- Lets a spring's wire stirrup swing on the end of a robot's forearm: up to 48° each way, without lubricant.
- Datum: the forearm's axis. A spot face of 10.5 mm lies 17 out; the rod end's surface around it is 18 out.
- A steel sleeve, 6 mm outside and 10 long, is clamped on that spot face by an M4 screw with a 7.6 mm head.
- The stirrup is 5 mm wire with an eye of 10.2 mm inside. The wire's middle lies 22 out.
- Load: 450 N from the spring.
- The eye must not slip off outward.
- 1440 a year.

Wire swinging on a bare screw would wear both. A plastic roller between them takes the motion on a smooth sleeve. Acetal runs dry on steel, and the pressure is modest: 450 N/(6 × 9.8 mm) = 7.7 MPa. It is a plain bar-lathe part.

The bore is 6.1 for the 6 mm sleeve. The roller is 9.8 long in all, 0.2 shorter than the sleeve, so the screw clamps the sleeve and leaves the roller free.

The 10 mm body fits the eye with 0.2 to spare. A rim, 15 in diameter and 2 thick, starts 24.8 from the forearm's axis, just outside the wire's edge at 24.5, and keeps the eye on. The inner end has a 0.4 chamfer and enters the spot face.

The model, in FreeCAD:

```python
"""Roller. Origin on the spot face, 17 from the forearm's axis; z points outward, toward the screw's head."""

import FreeCAD as App
import Part
from FreeCAD import Vector

EDGE = 0.4
ROLLER_D = 10
ROLLER_L = 7.8
ROLLER_RIM = 15
ROLLER_RIM_T = 2
ROLLER_BORE = 6.1


def section(*corners):
    """Half section (radius, z) of a round piece."""
    points = [Vector(r, 0, z) for r, z in corners]
    return Part.Face(Part.makePolygon(points + points[:1]))


def roller_section():
    r, bore, top = ROLLER_D / 2, ROLLER_BORE / 2, ROLLER_L + ROLLER_RIM_T
    return [(bore, 0), (r - EDGE, 0), (r, EDGE), (r, ROLLER_L), (ROLLER_RIM / 2, ROLLER_L), (ROLLER_RIM / 2, top), (bore, top)]


roller = section(*roller_section()).revolve(Vector(0, 0, 0), Vector(0, 0, 1), 360)

result = roller
Part.show(result)
```
